This is the lower blade of hand shears that cut a scalloped edge in cloth. Measured from the pivot axis and the mid-plane between the blades, its mate has nine lobes of 3.99 mm radius at 8 mm pitch, with notches of 1.01 mm radius between them, the first at 25.5 mm. They reach 1 mm either side of the mid-plane, on a convex cutting face of 670 mm radius that passes 9 mm beside the pivot and ends at 97 mm. The mate's plate starts 2 mm above the mid-plane. The blade turns on a 5.95 mm journal and carries a 4 mm spacer with a 2.75 mm peg, 8.5 mm behind the pivot. Two disc springs under a washer on the journal press both up against the mate's plate with about 200 N; the spacer bears there 4.5 to 7.8 mm behind the pivot, which rocks the teeth together. A plastic handle, 12 mm thick about the mid-plane, is moulded on behind a front that slants from 32 to 44 mm behind the pivot. The hand puts up to 150 N on it at 94 mm. Damp hands touch the blade; 200,000 are needed a year.

The edge must hold and not rust, so the blade is hardened stainless 420. It is 2.5 mm strip with one edge bent up, because a flat strip is too thin for teeth 2 mm deep. At the pivot, 150 N x 94 mm gives about 120 MPa.

Hollows of 4.01 mm radius and crests of 0.99 mm leave 0.02 mm to the mate. Milling alone would not hold that through hardening, so the two rows are then lapped as a pair. The flanks fall away straight behind the edge, so only edges touch and the side of an end mill can cut them. The face follows the mate's curve, which keeps the crossing angle near 19 degrees at the tip, and leans out 5 degrees. A 0.6 mm bow toward the mate keeps the tips pressed.

Near the pivot the flange stops 1.2 mm below the mid-plane to pass the mate. Inside the handle it steps up by 2.7 mm, and the tang widens by about 1 mm toward its end; both anchor the plastic. A 5.2 mm slot lets the plastic above and below the tang join. The holes are 6 mm for the journal and 3 mm for the peg.

The part in FreeCAD (millimetres):

```python
"""Finger blade."""

from math import acos, asin, atan2, ceil, cos, degrees, hypot, radians, sin, sqrt, tan
import FreeCAD as App
import Part
from FreeCAD import Vector

STRIP = 2.5
GAP = 4  # between the plates
BACK_Z = GAP / 2 + STRIP  # outer face of a plate
BEND_R = 1  # inside the flange
BEVEL = 5  # the cutting face leans out
EDGE_APEX, EDGE_R = (5, -9), 670  # the convex cutting face; closed, the edges have passed each other at the tip
SHANK_R, PLATE_W = 25, 21  # the shank's curves, and the plate's width before it is trimmed
TIP = 97  # from the pivot
BOW = 0.6  # each blade curves so far toward its mate at the tip, and the edge pressure springs it straight
PIVOT_D = 6
FINGER_SHANK = [(11, -9), (56, -13)]
FINGER_BACK = [(-96, 6), (-77, 8.5), (-45, 9.5), (10, 8)]
FINGER_HEEL = [(29, 3), (44, 0.8), (55, 1)]
FINGER_BARB = 39
BARB_Z = 1.5
FORK, FORK_W = [(44.5, -3.8), (56, -3.3)], 5.2  # a slot in the end of the finger tang
PITCH, SCALLOPS, FIRST_CREST = 8, 9, 25.5
LOBE_R, CREST_R = 4, 1
RISE = sqrt((LOBE_R + CREST_R) ** 2 - (PITCH / 2) ** 2)  # from a crest's centre up to a lobe's
DEPTH = LOBE_R + CREST_R - RISE
TOOTH_PLAY = 0.01  # on each row; the springs take it up
SKEW, FALL = 8, 15  # the flanks run straight across the flange, toward the tip and downward, so that only the edges touch
# stands the flanks upright
FLANK_TILT = App.Rotation(Vector(1, 0, 0), FALL - 90) * App.Rotation(Vector(0, 0, 1), -SKEW)
FLANK_W = 3.2  # they run out into the bend so far behind the face
LAND_FROM = 12  # from the pivot, where the land's cut starts; the ramp leaves the land itself from about 18, and the edges ride on it before the first teeth meet
RELIEF = 1.2  # round the pivot and on the shanks the flanges pass clear
RAMP = [(-8, -RELIEF), (-18, 0.3)]  # leads up to the land
PEG_X = 8.5
PEG_HOLE_D = 3


def corner(before, point, after, radius):
    """Start, middle and end of the arc that rounds a corner."""
    u = (before - point).normalize()
    v = (after - point).normalize()
    half = u.getAngle(v) / 2
    reach = radius / tan(half)
    middle = point + (u + v).normalize() * (radius / sin(half) - radius)
    return point + u * reach, middle, point + v * reach


def swung(point, turn):
    """A point of the blade's section at the apex, carried so many degrees toward the tip. The axis leans, and that gives the bow."""
    lean = asin(2 * EDGE_R * BOW / (TIP + EDGE_APEX[0]) ** 2)
    centre = Vector(*EDGE_APEX) + Vector(0, cos(lean), sin(lean)) * EDGE_R
    swing = App.Rotation(Vector(0, -sin(lean), cos(lean)), -turn)
    return centre + swing.multVec(point - centre)


def edge_path(shank):
    """The cutting face at mid-height of the teeth, from beyond the tip to the end of the tang."""
    turn = degrees((TIP + 2 * EDGE_APEX[0]) / EDGE_R)
    apex, knee, end = Vector(*EDGE_APEX), Vector(*shank[0]), Vector(*shank[1])
    bend = corner(apex, knee, end, SHANK_R)
    return Part.Wire([
        Part.Arc(swung(apex, turn), swung(apex, turn / 2), apex).toShape(),
        Part.makeLine(apex, bend[0]),
        Part.Arc(*bend).toShape(),
        Part.makeLine(bend[2], end),
    ])


def flange_section(top):
    """The bent strip across the edge's apex, with the flange up to z = top."""
    lean, (x, y) = tan(radians(BEVEL)), EDGE_APEX
    inner = y + STRIP / cos(radians(BEVEL))
    outside = [Vector(x, y - top * lean, top), Vector(x, y + BACK_Z * lean, -BACK_Z), Vector(x, y + PLATE_W, -BACK_Z)]
    inside = [Vector(x, y + PLATE_W, -GAP / 2), Vector(x, inner + GAP / 2 * lean, -GAP / 2), Vector(x, inner - top * lean, top)]
    a = corner(*outside, BEND_R + STRIP)
    b = corner(*inside, BEND_R)
    return Part.Wire([
        Part.makeLine(outside[0], a[0]),
        Part.Arc(*a).toShape(),
        Part.makeLine(a[2], outside[2]),
        Part.makeLine(outside[2], inside[0]),
        Part.makeLine(inside[0], b[0]),
        Part.Arc(*b).toShape(),
        Part.makeLine(b[2], inside[2]),
        Part.makeLine(inside[2], outside[0]),
    ])


def tooth_line(side):
    """The cutting edge in (radius, z), as arcs of centre, radius, start angle and sweep. side: 1 for hollows, -1 for lobes."""
    hollow_r, crest_r = LOBE_R + side * TOOTH_PLAY, CREST_R - side * TOOTH_PLAY
    hollow_z, crest_z = LOBE_R - DEPTH / 2, DEPTH / 2 - CREST_R
    flank = degrees(acos(RISE / (LOBE_R + CREST_R)))
    lead = degrees(acos((LOBE_R - crest_z) / (LOBE_R + CREST_R)))  # from the land up to the first crest
    land_end = FIRST_CREST - (LOBE_R + CREST_R) * sin(radians(lead))
    line = [((land_end, LOBE_R), hollow_r, -90, lead)]
    for k in range(SCALLOPS + 1):
        crest, rise = (FIRST_CREST + k * PITCH, crest_z), flank if k else lead
        line.append((crest, crest_r, 90 + rise, -rise))
        line.append((crest, crest_r, 90, -flank))
        if k < SCALLOPS:
            line.append(((FIRST_CREST + (k + 0.5) * PITCH, hollow_z), hollow_r, -90 - flank, 2 * flank))
    return line


def on_edge(radius, z):
    """Where a point of the tooth line lies on the cutting face."""
    (x, y), out = EDGE_APEX, z * tan(radians(BEVEL))
    reach, centre = EDGE_R + out, hypot(x, y + EDGE_R)
    turn = atan2(x, y + EDGE_R) + acos((centre ** 2 + reach ** 2 - radius ** 2) / (2 * centre * reach))
    return swung(Vector(x, y - out, z), degrees(turn))


def along_flanks(radius, z):
    """A point of the tooth line, on the cutting face and seen along the flanks."""
    spot = FLANK_TILT.multVec(on_edge(radius, z))
    return Vector(spot.x, spot.y, 0)


def edge_arcs(side):
    """The row from the land to the tip, as short arcs of three points each."""
    arcs = []
    for (x, z), r, start, size in tooth_line(side):
        count = ceil(r * radians(abs(size)) / 2)
        angles = [radians(start + size * k / count / 2) for k in range(2 * count + 1)]
        spots = [along_flanks(x + r * cos(a), side * (z + r * sin(a))) for a in angles]
        arcs += [spots[2 * k:2 * k + 3] for k in range(count)]
    return arcs


def tooth_gaps(shank, side):
    """What is cut from the flange to leave the land and the teeth."""
    arcs = edge_arcs(side)
    land, first, last = along_flanks(LAND_FROM, 0), arcs[0][0], arcs[-1][-1]
    edges = [Part.Arc(*arc).toShape() for arc in arcs]
    edges += Part.makePolygon([last, Vector(last.x, PLATE_W), Vector(land.x, PLATE_W), land, first]).Edges
    row = Part.Face(Part.Wire(edges)).extrude(Vector(0, 0, TIP))
    upright = FLANK_TILT.inverted()
    row.Placement = App.Placement(upright.multVec(Vector(0, 0, -TIP / 2)), upright)
    x, y = EDGE_APEX
    section = Part.makePolygon([
        Vector(x, y - FLANK_W, -STRIP),
        Vector(x, y + FLANK_W, -STRIP),
        Vector(x, y + FLANK_W, STRIP),
        Vector(x, y - FLANK_W, STRIP),
        Vector(x, y - FLANK_W, -STRIP),
    ])
    band = edge_path(shank).makePipeShell([section], True, False, 1)
    return row.common(band)


def blade(shank, back, heel, barb, side):
    """A flanged strip, trimmed to its outline, with its row of teeth and its pivot hole."""
    strip = edge_path(shank).makePipeShell([flange_section(BARB_Z)], True, False, 1)
    # outline of tip, back and tang
    back = [Vector(*p) for p in back]
    heel = [Vector(*p) for p in heel]
    low = shank[-1][1] - 2
    tip = Vector(-TIP, 0)
    spline = Part.BSplineCurve()
    spline.interpolate(back)
    # the tip's arc starts square to the blade
    chord = back[0] - tip
    tip_r = chord.Length ** 2 / (2 * chord.x)
    half = atan2(chord.x, chord.y)
    tip_middle = tip + Vector(1 - cos(half), sin(half)) * tip_r
    edges = [spline.toShape(), Part.Arc(back[-1], heel[0], heel[1]).toShape()]
    edges += Part.makePolygon([heel[1], heel[2], Vector(heel[2].x, low), Vector(-TIP, low), tip]).Edges
    edges.append(Part.Arc(tip, tip_middle, back[0]).toShape())
    profile = Part.Face(Part.Wire(edges))
    profile.translate(Vector(0, 0, -BACK_Z))
    outline = profile.extrude(Vector(0, 0, 2 * BACK_Z))
    # relief and ramp
    points = [(barb, -RELIEF), *RAMP, (RAMP[-1][0], BACK_Z), (barb, BACK_Z), (barb, -RELIEF)]
    relief = Part.Face(Part.makePolygon([Vector(x, -TIP, z) for x, z in points])).extrude(Vector(0, 2 * TIP, 0))
    pivot = Part.makeCylinder(PIVOT_D / 2, 4 * BACK_Z, Vector(0, 0, -2 * BACK_Z))
    return strip.common(outline).cut(relief).cut(tooth_gaps(shank, side)).cut(pivot)


def make_finger_blade():
    peg_hole = Part.makeCylinder(PEG_HOLE_D / 2, 4 * BACK_Z, Vector(PEG_X, 0, -2 * BACK_Z))
    a, b = [Vector(*p) for p in FORK]
    along = (b - a).normalize() * (FORK_W / 2)
    across = Vector(-along.y, along.x)
    slot = Part.Wire([
        Part.makeLine(a + across, b + across),
        Part.Arc(b + across, b + along, b - across).toShape(),
        Part.makeLine(b - across, a - across),
        Part.Arc(a - across, a - along, a + across).toShape(),
    ])
    fork = Part.Face(slot).extrude(Vector(0, 0, -2 * BACK_Z))
    finger = blade(FINGER_SHANK, FINGER_BACK, FINGER_HEEL, FINGER_BARB, 1)
    return finger.cut(peg_hole).cut(fork).removeSplitter()


result = make_finger_blade()
Part.show(result)
```
